- Stops 25 wafers, 100 mm across at 4.76 pitch, at one depth in an open cassette, without chipping them. One strip works at each side of the back.
- Datum: the floor and front wall of a recess in the aluminium side plate, and the plate's mid-height. The recess is 8 deep, 129.2 long, and open at the back 10 behind its front wall. Grooved teeth end level with its rim, in front of it.
- The wafers' centre line lies 51.5 from the recess floor. They should stop with their centres 31 to 34 ahead of the front wall.
- At least 70 must stay open between the two strips.
- Four M3 screws, 5 behind the front wall, at ±19 and ±52.5. Each clamps a steel sleeve on the recess floor: 5 across, with a flange 6.5 across and 0.8 thick that starts 5.7 up. The screw head adds 1.65, and no wafer may touch it.
- About 2 N from a full load carried mouth up; 15 to 150 °C; washed.
- 600 a year.

A wafer's edge can chip on a metal stop, and the oven reaches 150 °C, so I use PTFE, milled from sheet.

A tongue lies in the recess. A lip reaches 3.5 forward over the teeth, 0.2 clear of them, and stands 3.5 proud. Its 2 mm rounded corner meets the rim and centres the wafer 32.2 ahead of the front wall. The strips leave 80 open between them. At 121 long, each passes the end slots by over 3.

PTFE grows 1.5% more than the aluminium. One round hole, at -19, locates the strip, and the other three are slots drawn out toward it. The farthest moves 1.07 and has 1.4.

The web under the flanges is 5.5, so the sleeves leave it 0.2 of play and the screws never squeeze it. Counterbores 7 wide sink the heads 3.3 below the face, with walls of 1.3 or more beside them. Turned end for end, the same strip fits the opposite side.

The model, in FreeCAD:

```python
"""Wafer stop. A tongue in the rebate and a rounded lip over the ends of the teeth; turned end for end, it fits the left side.

Drawn for the right side. x runs from the rim of the rebate (the recess) to its floor at 8, y backward from the line of the screws,
5 behind the front wall, and z up from the plate's mid-height. BACK_Y, REBATE_Y and STOP_SCREW_Y count from the cassette's mouth.
"""

import math

import FreeCAD as App
import Part
from FreeCAD import Vector

GROOVE_DEPTH = 8
BACK_Y = 99
REBATE_Y = 89
STOP_LENGTH, STOP_PROUD, STOP_LIP, STOP_R = 121, 3.5, 3.5, 2
STOP_GAP = 0.2  # to the teeth
STOP_SCREW_Y = 94
STOP_SCREW_ZS = [-52.5, -19, 19, 52.5]  # from the middle of the plate
STOP_FIXED_Z = STOP_SCREW_ZS[1]  # a round hole locates the stop; it slides in the other three
STOP_GROWTH = 0.015  # of PTFE over aluminium, from 20 to 150 C
STOP_CBORE_D, STOP_CBORE_SPARE = 7, 0.2  # three are drawn out with their slots
STOP_WEB, STOP_SLOT_W, STOP_SLOT_SPARE = 5.5, 5.2, 0.5


def stop_holes(width, spare):
    """The round hole, and three that are drawn out toward it by as much as the stop grows."""
    r = width / 2
    holes = []
    for z in STOP_SCREW_ZS:
        travel = STOP_GROWTH * (STOP_FIXED_Z - z)
        if z == STOP_FIXED_Z:
            edges = [Part.Circle(Vector(0, 0, z), Vector(1, 0, 0), r).toShape()]
        else:
            middle = z + travel / 2
            half = (abs(travel) + spare) / 2
            low, high = middle - half, middle + half
            edges = [
                Part.Arc(Vector(0, r, high), Vector(0, 0, high + r), Vector(0, -r, high)).toShape(),
                Part.LineSegment(Vector(0, -r, high), Vector(0, -r, low)).toShape(),
                Part.Arc(Vector(0, -r, low), Vector(0, 0, low - r), Vector(0, r, low)).toShape(),
                Part.LineSegment(Vector(0, r, low), Vector(0, r, high)).toShape(),
            ]
        holes.append(Part.Face(Part.Wire(edges)))
    return Part.Compound(holes)


front, back = REBATE_Y - STOP_LIP, BACK_Y
outline = Part.makePolygon([
    Vector(-STOP_PROUD + STOP_R, front, 0),
    Vector(-STOP_GAP, front, 0),
    Vector(-STOP_GAP, REBATE_Y + STOP_GAP, 0),
    Vector(GROOVE_DEPTH, REBATE_Y + STOP_GAP, 0),
    Vector(GROOVE_DEPTH, back, 0),
    Vector(-STOP_PROUD, back, 0),
    Vector(-STOP_PROUD, front + STOP_R, 0),
])
bulge = STOP_R * (1 - math.sqrt(0.5))
rounding = Part.Arc(
    Vector(-STOP_PROUD, front + STOP_R, 0),
    Vector(-STOP_PROUD + bulge, front + bulge, 0),
    Vector(-STOP_PROUD + STOP_R, front, 0),
).toShape()
section = Part.Face(Part.Wire(outline.Edges + [rounding]))
section.translate(Vector(0, -STOP_SCREW_Y, -STOP_LENGTH / 2))
stop = section.extrude(Vector(0, 0, STOP_LENGTH))

slots = stop_holes(STOP_SLOT_W, STOP_SLOT_SPARE)
stop = stop.cut(slots.extrude(Vector(GROOVE_DEPTH, 0, 0)))
counterbores = stop_holes(STOP_CBORE_D, STOP_CBORE_SPARE).translated(Vector(GROOVE_DEPTH - STOP_WEB, 0, 0))
stop = stop.cut(counterbores.extrude(Vector(-(GROOVE_DEPTH + STOP_PROUD), 0, 0)))

result = stop.removeSplitter()
Part.show(result)
```
